A benchtop spin coater has a cabinet 620 mm wide and 280 mm high, with a control console on its front. We need the wall between the two.

Positions are from the middle of the wall's lower front edge, with x to the right and z up.
- The cabinet's deck and sides, 1.5 mm sheet, start 9 mm behind the front face. Their base flanges reach in to x ±284 mm.
- M5 screws come up through the base plate at x 0 and ±200 mm, 17 mm behind the face.
- The console is 220 mm wide and 218 mm high, centred on x 200 mm. It has M4 threads at x 102 and 298 mm, z 32 and 152 mm, and is open to the rear over 180 mm of width.
- It weighs about 2 kg, centred some 65 mm in front.
- Wiring and a fitter's hand must reach the console from inside.
- No screw or seam may show on the front face, which gets splashed with resist and solvents.
- Quantity: 60 a year.

The front must show no seam, so the wall is a shallow pan: 1.5 mm 304, laser-cut and folded back 9 mm on all four edges. After the 3 mm bend, 6 mm of flat remains. The weld to deck and sides therefore lies on flat sheet round the corner, where it can be ground and brushed. The pan's own corners are welded and ground too.

Along the bottom, a tongue 566 mm wide runs on to 26 mm behind the face. It carries three pressed-in M5 nuts for the base screws, and ends 1 mm short of the side flanges.

The passage to the console is 170 × 168 mm, which leaves 5 mm to the console's flanges on each side. Four 4.5 mm holes beside it take the console's screws from inside.

The console's weight is a small load: 20 N × 65 mm / 120 mm is about 11 N on each row of screws, so the wall needs no stiffener.

The part in FreeCAD (millimetres):

```python
"""Front wall."""

import FreeCAD as App
import Part
from FreeCAD import Vector

WIDTH = 620  # cabinet, across and front to back
HEIGHT = 280
HALF = WIDTH / 2
SHEET = 1.5
BEND = 2 * SHEET  # outer radius of every fold
WRAP = 9  # the front wall reaches so far round its corners, to the ground weld
RETURN = 26  # flanges that stand on the base
FOOT_H, FOOT_NUT_H = 15, 4
BASE_T = 4
BASE_Z = FOOT_H + FOOT_NUT_H
FLOOR_Z = BASE_Z + BASE_T
BASE_SCREW_OUT, BASE_SCREW_PITCH = 293, 200
REAR_SCREW_IN = 12  # the console's screws, in from its sides
CONSOLE_W = 220
CONSOLE_SCREW_Z = 115
CONSOLE_SCREW_PITCH = 120
CONSOLE_X = HALF - CONSOLE_W / 2
PASSAGE_W, PASSAGE_H, PASSAGE_Z = 170, 168, 144  # from cabinet to console
CLEAR = {3: 3.4, 4: 4.5, 5: 5.5, 6: 6.6, 8: 9, 10: 11}
CLINCH = {4: (7.9, 2, 5.4), 5: (8.7, 2, 6.4), 6: (11, 4, 8.7)}  # body, its height, shank
Y, Z = Vector(0, 1, 0), Vector(0, 0, 1)

# screw places in the wall's own frame: outer face at y = 0, underside at z = 0
BASE_ROW = (-BASE_SCREW_PITCH, 0, BASE_SCREW_PITCH)
FRONT_SCREWS = [Vector(x, HALF - BASE_SCREW_OUT, 0) for x in BASE_ROW]
CONSOLE_SCREWS = [
    Vector(CONSOLE_X + i * (CONSOLE_W / 2 - REAR_SCREW_IN), 0, CONSOLE_SCREW_Z - FLOOR_Z + j * CONSOLE_SCREW_PITCH / 2)
    for i in (-1, 1)
    for j in (-1, 1)
]


def holes(places, d, depth, way):
    """Round holes that start at the places and run along `way`."""
    return [Part.makeCylinder(d / 2, depth, place, way) for place in places]


def fold(start, end, outward, length, grow=0):
    """A bend and the flat behind it, folded inward from an edge on the sheet's outer face.

    Seen from outside, the sheet lies left of the way from start to end. The flat is `grow` wider than the bend at each end."""
    along = (end - start).normalize()
    turned = along.cross(outward)
    inner = outward * SHEET
    axis = start - outward * BEND
    profile = Part.Face(Part.makePolygon([start, start - inner, end - inner, end, start]))
    bend = profile.revolve(axis, along, 90)

    shift = turned * BEND - outward * BEND
    a = start + shift - along * grow
    b = end + shift + along * grow
    reach = outward * length
    flange = Part.Face(Part.makePolygon([a, b, b - reach, a - reach, a])).extrude(turned * -SHEET)
    return bend.fuse(flange)


flat, top, wrap, tongue = HALF - BEND, HEIGHT - BEND, WRAP - BEND, HALF - RETURN - 1

sheet = Part.makeBox(2 * flat, SHEET, top - BEND, Vector(-flat, 0, BEND))
passage = Part.makeBox(
    PASSAGE_W, SHEET, PASSAGE_H,
    Vector(CONSOLE_X - PASSAGE_W / 2, 0, PASSAGE_Z - FLOOR_Z - PASSAGE_H / 2),
)
passage = passage.makeFillet(8, [e for e in passage.Edges if e.BoundBox.YLength > SHEET / 2])
sheet = sheet.cut(passage)

rim = [Vector(-flat, 0, BEND), Vector(flat, 0, BEND), Vector(flat, 0, top), Vector(-flat, 0, top)]
folds = [
    fold(start, end, -Y, wrap, grow=SHEET - 0.1)  # the corners are welded and ground
    for start, end in zip(rim, rim[1:] + rim[:1])
]

base_flange = Part.makeBox(2 * tongue, RETURN - WRAP, SHEET, Vector(-tongue, WRAP, 0))
base_flange = base_flange.makeFillet(
    3,
    [e for e in base_flange.Edges if e.BoundBox.ZLength > SHEET / 2 and e.CenterOfMass.y > RETURN - 0.01],
)

wall = sheet.fuse(folds + [base_flange]).removeSplitter()
wall = wall.cut(holes(FRONT_SCREWS, CLINCH[5][2], SHEET, Z) + holes(CONSOLE_SCREWS, CLEAR[4], SHEET, Y))

result = wall
Part.show(result)
```
